Heights run along the axis from the motor flange's seat (datum), in an electric cylinder.
- Job: holds the ball screw's thrust bearings and links flange and barrel.
- Flange: a pocket 56.1 mm square; four M6 screws on a 38 mm square come through it and end in the barrel.
- Coupling: 40 mm in diameter, up to height 33. Its M5 clamp screw lies at height 26.5, 10 mm off the axis, and is tightened after assembly.
- Bearing pair: 12 x 32 x 20 mm, from height 55 to 75; its width varies slightly.
- Barrel: 56 mm square, starts at height 96, with a centring seat 41 mm in diameter and 6 mm deep.
- Ball nut: 32 mm in diameter, comes down to height 87, onto a 6 mm rubber ring.
- Thrust: 12.5 kN at most, both ways.
- Air: as the rod moves, the cylinder breathes through a sintered plug, M8 x 1, in this part's side.
- 120 a year, outdoors.

One block of 6061-T6, 56 mm square and 101 mm long with its spigot, is milled and bored so that bearing seat and barrel centring share an axis. A spigot of 40.97 mm enters the barrel's 41 mm seat.

From the motor's end the bore starts at 42 mm for the coupling. Then comes an M36 x 1.5 thread for a clamping ring, which holds the bearings whatever their width. The 32 mm seat ends at a 6 mm web.

A pull bears on the web: 12,500 / (π × 32 × 6) = 21 MPa in shear. A push goes to the thread, which fills seven eighths of the cylinder it would shear along: 12,500 / (π × 36 × 7 × 0.875) = 18 MPa over 7 mm of full engagement.

Beyond the web a 34 mm well lets the ball nut and its rubber ring dip into the housing, which saves length. A side hole, M8 x 1, at height 26.5 lets a key reach the clamp screw; the breather plug then goes into it. Four 6.6 mm holes pass the long screws.

The model, in CadQuery:

```python
"""Bearing housing."""

import cadquery as cq

CLEAR = {3: 3.4, 4: 4.5, 5: 5.5, 6: 6.6, 8: 9, 10: 11}  # clearance holes
FINE = 1.5  # pitch of the clamping ring's thread
LEAD_IN = 0.5
CLEVIS_Z, CLEVIS_T = 32, 12
TIE_L = 180
MOTOR_Z = CLEVIS_Z + CLEVIS_T + TIE_L
FLANGE_T = 26
FLANGE_POCKET = 2
BARREL = 56
BARREL_R = 5
BARREL_SQUARE = 38
BARREL_SCREW = 6
HOUSING_Z, HOUSING_L = MOTOR_Z + FLANGE_T - FLANGE_POCKET, 96
SPIGOT_SEAT = 41
SPIGOT_D, SPIGOT_L = SPIGOT_SEAT - 0.03, 5  # a close fit in the barrel's seat
CHAMBER_D = 42
CHAMBER_L = 40
WELL_D, WELL_L, WEB_BORE, WEB_T = 34, 15, 23, 6  # the ball nut overruns into the bearing housing
THRUST_PAIR_D, THRUST_PAIR_L = 32, 20  # two 7201
THRUST_SEAT = HOUSING_L - WELL_L - WEB_T
RETAINER_THREAD = 36
RETAINER_TAP_L = 12.5
COUPLING_Z = MOTOR_Z + 7
COUPLING_CLAMPS = [(13.5, 6.5), (10, 43.5)]  # the clamp screws: off the axis, and along it
BREATHER_X, BREATHER_Z, BREATHER_THREAD = COUPLING_CLAMPS[1][0], COUPLING_Z + COUPLING_CLAMPS[1][1] - HOUSING_Z, 8

core, tap, mouth, well, top = (RETAINER_THREAD - FINE) / 2, CHAMBER_L + RETAINER_TAP_L, THRUST_SEAT - THRUST_PAIR_L, HOUSING_L - WELL_L, HOUSING_L + SPIGOT_L

spigot = (
    cq.Workplane("XY", origin=(0, 0, HOUSING_L))
    .circle(SPIGOT_D / 2)
    .extrude(SPIGOT_L)
    .faces(">Z")
    .edges()
    .chamfer(LEAD_IN)
)

bore = (
    cq.Workplane("XZ")
    .polyline([
        (0, 0),
        (CHAMBER_D / 2, 0),
        (CHAMBER_D / 2, CHAMBER_L),
        (RETAINER_THREAD / 2, CHAMBER_L),
        (RETAINER_THREAD / 2, tap),
        (core, tap),
        (core, mouth),
        (THRUST_PAIR_D / 2 + LEAD_IN, mouth),
        (THRUST_PAIR_D / 2, mouth + LEAD_IN),
        (THRUST_PAIR_D / 2, THRUST_SEAT),
        (WEB_BORE / 2, THRUST_SEAT),
        (WEB_BORE / 2, well),
        (WELL_D / 2, well),
        (WELL_D / 2, top),
        (0, top),
    ])
    .close()
    .revolve(360, (0, 0, 0), (0, 1, 0))
)

# a key reaches the coupling's clamp screw here
breather = (
    cq.Workplane("XZ", origin=(BREATHER_X, BARREL / 2, BREATHER_Z))
    .circle(BREATHER_THREAD / 2)
    .extrude(BARREL / 2)
)

housing = (
    cq.Workplane("XY")
    .rect(BARREL, BARREL)
    .extrude(HOUSING_L)
    .edges("|Z")
    .fillet(BARREL_R)
    .union(spigot)
    .cut(bore)
    .faces("<Z")
    .workplane(origin=(0, 0, 0))
    .rect(BARREL_SQUARE, BARREL_SQUARE, forConstruction=True)
    .vertices()
    .hole(CLEAR[BARREL_SCREW])
    .cut(breather)
)

result = housing
```
